Connects the left hip drive of a gait exoskeleton to the bracket at the wearer's pelvis. 60 a year.
- Datum: hip axis and the link's outer face.
- Bracket recess: 52 wide, 12 deep, centred 26 behind the axis, its top at 140 up, with 7 mm corners. M6 threads lie 14 fore and aft of that centre, at 106 and 128 up.
- Drive flange, on the outer face: 40 mm pilot, 2.5 high; eight M5 threads on a 60 circle; a 4 mm dowel above the axis; a 75 mm clamping ring round it.
- The limb turns 1 mm outside the outer face.
- Its 16 mm stop buffers, at 50 radius, meet the link's edges 20 to each side of the axis.
- On the inner face, a guard takes four M3 screws on the 60 circle, and a cable clip an M4 on the axis.
- Loads: 100 N m drive torque; 36 N m sideways from the foot.

The drive can't sit straight under its bracket, so the link is a cranked plate: a disc at the hip, a neck, and a head 26 mm further back. I mill it from 7075 plate, 12 mm thick, flush with the bracket's recess.

The neck is 40 mm wide because the stop buffers need edges 20 mm from the axis. They touch about 41 mm up, where the edges are still straight. Above them, where the plate cranks back, it narrows to about 31 mm. There 100 N m gives 52 MPa and the sideways 36 N m about 48, so there is plenty in hand for a stumble.

The disc is 76 mm across, to cover the clamping ring. The M5 heads sink into its inner side, since the limb turns close to the outer one. The head is 51.9 mm wide for the 52 mm recess, whose flanks then help four countersunk M6 screws to carry the torque. The corners have 8 mm radii. The head ends at 139.8 mm, 0.2 short of the recess's top. At the full 140 it would have no play there, and a head milled slightly tall would hold the countersunk screws off centre.

The part in FreeCAD (millimetres):

```python
"""Hip link left."""

import math
import FreeCAD as App
import Part
from FreeCAD import Vector

PELVIS_Z = 1074
PLAY = 0.1
HIP_BLOCK_X = 494
LINK_HEAD_W, LINK_HEAD_TOP = 52, 18
LINK_HEAD_BOLTS = [(x, z) for x in (-14, 14) for z in (-16, 6)]
HIP_X = 520
HIP_Z = 952
LINK_T = 12
LINK_W = 40
LINK_DISC = 76
HEAD_R = 58
OUTPUT_PILOT = 40
OUTPUT_PCD = 60
THREAD = {2.5: (0.45, 2.05, 2.9), 3: (0.5, 2.5, 3.4), 4: (0.7, 3.3, 4.5), 5: (0.8, 4.2, 5.5), 6: (1, 5, 6.6),
          8: (1.25, 6.8, 9), 10: (1.5, 8.5, 11)}
SLIP = 0.03
Z = Vector(0, 0, 1)
O = Vector(0, 0, 0)


def polar(radius, angle):
    return radius * math.cos(math.radians(angle)), radius * math.sin(math.radians(angle))


def circle_of(count, pcd, z, first=0.0):
    return [Vector(*polar(pcd / 2, first + 360 * k / count), z) for k in range(count)]


def holes(points, out, d, depth):
    """Holes into a face that looks along out."""
    return [Part.makeCylinder(d / 2, depth, p, -out) for p in points]


def clearance(points, out, m, depth):
    return holes(points, out, THREAD[m][2], depth)


def counterbored(points, out, m, depth, sink=0.5):
    return clearance(points, out, m, depth) + holes(points, out, 1.9 * m, m + sink)


def countersunk(points, out, m, depth):
    """For ISO 10642 heads."""
    return clearance(points, out, m, depth) + [Part.makeCone(1.12 * m, m / 2, 0.62 * m, p, -out) for p in points]


def upright_edges(shape):
    return [e for e in shape.Edges if e.BoundBox.ZLength > 1]


def slab(middle, length, width, depth, radius):
    """A block with rounded corners, down from the middle of its top."""
    box = Part.makeBox(length, width, depth, middle - Vector(length / 2, width / 2, depth))
    return box.makeFillet(radius, upright_edges(box))


def output_dowel(z):
    return circle_of(1, OUTPUT_PCD, z, 90)


def guard_screws(z):
    return circle_of(4, OUTPUT_PCD, z, 45)


def output_seat():
    """Where a link takes a drive's output flange."""
    return (holes([O], Z, OUTPUT_PILOT, 3)
            + counterbored(circle_of(8, OUTPUT_PCD, -LINK_T, 22.5), -Z, 5, LINK_T)
            + holes(output_dowel(0), Z, 4 + SLIP, LINK_T)
            + holes(guard_screws(0), Z, 3, LINK_T))


def make_hip_link_right():
    x, y, half = HIP_BLOCK_X - HIP_X, PELVIS_Z - HIP_Z, (LINK_HEAD_W - PLAY) / 2
    top = y + LINK_HEAD_TOP - 2 * PLAY  # short of the recess's top, so that the countersunk screws can centre the head
    neck = math.sqrt((LINK_DISC / 2) ** 2 - (LINK_W / 2) ** 2)  # where the arm meets the disc
    corners = [Vector(u, v, -LINK_T) for u, v in (
        (LINK_W / 2, neck), (LINK_W / 2, HEAD_R), (x + half, 86), (x + half, top), (x - half, top),
        (x - half, 90), (-32, 82), (-LINK_W / 2, HEAD_R), (-LINK_W / 2, neck))]
    disc = Part.Arc(corners[-1], Vector(0, -LINK_DISC / 2, -LINK_T), corners[0]).toShape()
    outline = Part.Wire(Part.makePolygon(corners).Edges + [disc])
    link = Part.Face(outline).extrude(Vector(0, 0, LINK_T))
    link = link.makeFillet(8, upright_edges(link))

    cuts = output_seat()
    cuts += countersunk([Vector(x + u, y + v, 0) for u, v in LINK_HEAD_BOLTS], Z, 6, LINK_T)
    cuts.append(slab(Vector(x, y + 10, 0), 13, 5, 1.5, 2.2))
    cuts += holes([O], Z, 4, LINK_T)  # for the cable's clip
    return link.cut(cuts).removeSplitter()


piece = make_hip_link_right()

result = piece.mirror(O, Vector(1, 0, 0))
Part.show(result)
```
